The door of an outdoor switchboard cabinet, 813 mm wide and 1,854 mm high, seals out rain. Heights count from the cabinet's underside, depths from its front face, widths from its centre line.

- Foam strip, 10 mm thick, sticks to the door's inside and is pressed to 7 mm. It pushes back with 840 N.
- Six hinge leaves lie against the right edge at 413 mm. Centres are at heights 160 + 317.5k; each has 4.2 mm holes 12 and 33 mm above its centre, 1.5 mm deep. Rivet heads stand 2.4 mm inside.
- At 353 mm left, quarter-turn latches (22 mm barrel, 20 mm flats) sit at heights 300 and 1,580. A lock (19 mm barrel, M5 screws at ±23 mm above and below) sits at 940.
- A drip hood overhangs the top edge: underside at height 1,880, reaching 12 mm in front of the cabinet, with its upright 12 mm behind the cabinet's face.
- No press tools of this size. 2,000 a year.

A flat sheet this tall would bow under 840 N of foam, so the door is a shallow pan: 2 mm galvanised steel, laser cut, folded on four sides, welded at the corners and powder coated.

Its depth of 19 mm adds up from 2 mm of sheet, 7 mm of pressed foam and a 10 mm lap over the cabinet's sides, which keeps driven rain off the seal. The lap is also where the hinges are riveted.

The width of 826 mm brings the right edge to the hinge leaves. It leaves 4.5 mm between flange and cabinet, so the 2.4 mm rivet heads pass. The height of 1,885 mm reaches from 7 mm below the cabinet to 2 mm under the hood.

Latch holes are 22.3 mm with flats 20.2 mm apart, so the flats stop the housing from turning. The lock has a 19.5 mm hole and two of 5.5 mm. The sheet weighs 1.65 m² x 15.7 = 26 kg.

CAD program (OpenSCAD, mm):

```openscad
// Door, lying face up: X across, Y up the cabinet, Z toward the front.
// The origin is the middle of its inside face, 935.5 above the cabinet's underside and 7 in front of the cabinet's face.

$fn = 96;

SHEET = 2;
BEND = 2 * SHEET;  // outside radius
SEAM = 0.3;
CLEAR = 5.5;
RIVET_HOLE = 4.2;
DOOR_W = 826;
DOOR_H = 1885;
DOOR_D = 19;
DOOR_DROP = 7;  // below the box
DOOR_Z = DOOR_H / 2 - DOOR_DROP;
DOOR_Y = -7;  // inside face, shut
HINGE_Y = 15;
HINGE_ZS = [for (k = [0:5]) 160 + 317.5 * k];
HINGE_RIVETS = [12, 33];
HINGE_REACH = 13.5;
LATCH_X = -353;
LOCK_Z = 940;
LATCH_PITCH = 640;
LATCH_ZS = [LOCK_Z + LATCH_PITCH, LOCK_Z - LATCH_PITCH];
LATCH_BARREL = 22;
LATCH_FLATS = 20;
LOCK_SCREWS = 46;
LOCK_BARREL = 19;

x = DOOR_W / 2;
y = DOOR_H / 2;
edge = SHEET - DOOR_D;
eps = 0.01;

// Solid section with rounded top corners, bent about centres BEND inside the door's outer faces.
module bent(half, r, bottom) {
    hull() {
        for (s = [-1, 1])
            translate([s * (half - BEND), SHEET - BEND])
                circle(r);
        translate([-(half - BEND + r), bottom])
            square([2 * (half - BEND + r), 1]);
    }
}

// Section of a folded sheet: the face with a flange down each side.
module folded(half) {
    difference() {
        bent(half, BEND, edge);
        bent(half, BEND - SHEET, edge - eps);
    }
}

module latch_hole() {
    intersection() {
        circle(d = LATCH_BARREL + 0.3);
        square([LATCH_FLATS + 0.2, 2 * LATCH_BARREL], center = true);
    }
}

difference() {
    union() {
        rotate([90, 0, 0])
            linear_extrude(2 * (y - BEND - SEAM), center = true)
                folded(x);
        rotate([90, 0, 90])
            linear_extrude(2 * (x - BEND - SEAM), center = true)
                folded(y);

        // the flanges meet edge to edge for the corner welds
        translate([0, 0, edge])
            linear_extrude(DOOR_D - BEND - SHEET / 2)
                difference() {
                    union() {
                        square([DOOR_W, DOOR_H - 2 * (SHEET + SEAM)], center = true);
                        square([DOOR_W - 2 * (SHEET + SEAM), DOOR_H], center = true);
                    }
                    square([DOOR_W - 2 * SHEET, DOOR_H - 2 * SHEET], center = true);
                }
    }

    translate([0, 0, -eps])
        linear_extrude(SHEET + 2 * eps) {
            // the quarter-turn latch's cut-out, 22.3 with flats at 20.2
            for (z = LATCH_ZS)
                translate([LATCH_X, z - DOOR_Z])
                    latch_hole();
            translate([LATCH_X, LOCK_Z - DOOR_Z]) {
                circle(d = LOCK_BARREL + 0.5);
                for (s = [-1, 1])
                    translate([0, s * LOCK_SCREWS / 2])
                        circle(d = CLEAR);
            }
        }

    // rivets
    for (z = HINGE_ZS, dz = HINGE_RIVETS)
        translate([x - SHEET - eps, z + dz - DOOR_Z, DOOR_Y - HINGE_Y + HINGE_REACH])
            rotate([90, 0, 90])
                cylinder(h = SHEET + 2 * eps, d = RIVET_HOLE);
}
```
